In each pole of a 100 A breaker this piece carries the current from the cable lug to the fixed contact, and it holds both in place on an insulating base. Measured from the lug's M5 screw, which comes from below, the lug's foot covers 18 mm along and 18.8 mm across, centred there, and the 6.5 x 6 mm contact is centred 24.5 mm further in; the way between them is 19.8 mm wide, and an arc burns above the contact, so no fastener may stand up there. The cable can pull outward with 200 N, the moving contact presses down with 19 N, and 150,000 are needed a year.

The piece must lose little heat and stay put under 200 N. It is a flat bar of ETP copper, 45 x 18.8 x 3 mm, cut in a progressive die and silver plated for the lug joint. Its 56 mm² carries 1.8 A/mm². From lug screw to contact that is about 7.5 µΩ, or less than 0.1 W.

Nothing may stand above the contact end, so one M4 screw comes from below, 30 mm from the lug's screw, and the thread is in the strap. Three millimetres of copper is a short thread for a single screw. The die therefore draws a collar 2 mm down, which makes 5 mm of thread. At 7 mm across, the collar could not be filled: round a 3.7 mm hole for a forming tap it would need 55 mm³ of copper, and the hole frees only 32 mm³. At 5.5 mm across it needs 26 mm³, and the 6 mm³ left over allow a 1.5 mm pilot hole, which a guided punch pierces first.

The collar is 5.5 mm across outside and sits in a recess of the base. The base's designer is asked to narrow that recess from 7.3 to 5.8 mm, or the screw would meet the side of its own hole first. In the recess the collar takes the cable's pull: 200 N / (5.5 x 2 mm) = 18 MPa, so the screw does not carry it in shear. The lug's hole is 5.5 mm for its M5 screw.

The model, in FreeCAD:

```python
"""Line strap.

x runs from the breaker's far end: the lug's screw is at x = 151.5, and the contact is further in, at x = 127.
z is 0 at the strap's underside, and the collar points down.
"""

import FreeCAD as App
import Part
from FreeCAD import Vector

LENGTH = 166
LINE_SCREW_X = 121.5
STRAP_BOSS = 2
BAY_X = (116.5, 136)
LUG_X = 14.5
LUG_L = 18
LUG_W = 18.8
STRAP_T = 3
STRAP_END = LUG_X - LUG_L / 2


def round_corners(sheet, x, radius):
    """Round the upright edges at this x."""
    edges = [
        e for e in sheet.Edges
        if abs(e.CenterOfMass.x - x) < 1e-4 and abs(e.CenterOfMass.z - STRAP_T / 2) < 1e-4
    ]
    return sheet.makeFillet(radius, edges)


def collar(sheet, place, direction, d, thickness, height):
    """Draw a collar out of a sheet, whose middle is at this place, and tap it."""
    # the collar's wall is a quarter of the sheet's thickness, which the copper from the hole can fill
    boss = Part.makeCylinder((d + thickness / 2) / 2, thickness / 2 + height, place, direction)
    bore_start = place - direction * (thickness / 2 + height)
    bore = Part.makeCylinder(d / 2, thickness + 2 * height, bore_start, direction)
    return sheet.fuse(boss).cut(bore).removeSplitter()


start, end = BAY_X[0] - 1, LENGTH - STRAP_END
strap = Part.makeBox(end - start, LUG_W, STRAP_T, Vector(start, -LUG_W / 2, 0))
strap = round_corners(strap, start, 3)
strap = round_corners(strap, end, 1)
strap = strap.cut(Part.makeCylinder(5.5 / 2, STRAP_T, Vector(LENGTH - LUG_X, 0, 0)))
strap = collar(strap, Vector(LINE_SCREW_X, 0, STRAP_T / 2), Vector(0, 0, -1), 4, STRAP_T, STRAP_BOSS)

result = strap
Part.show(result)
```
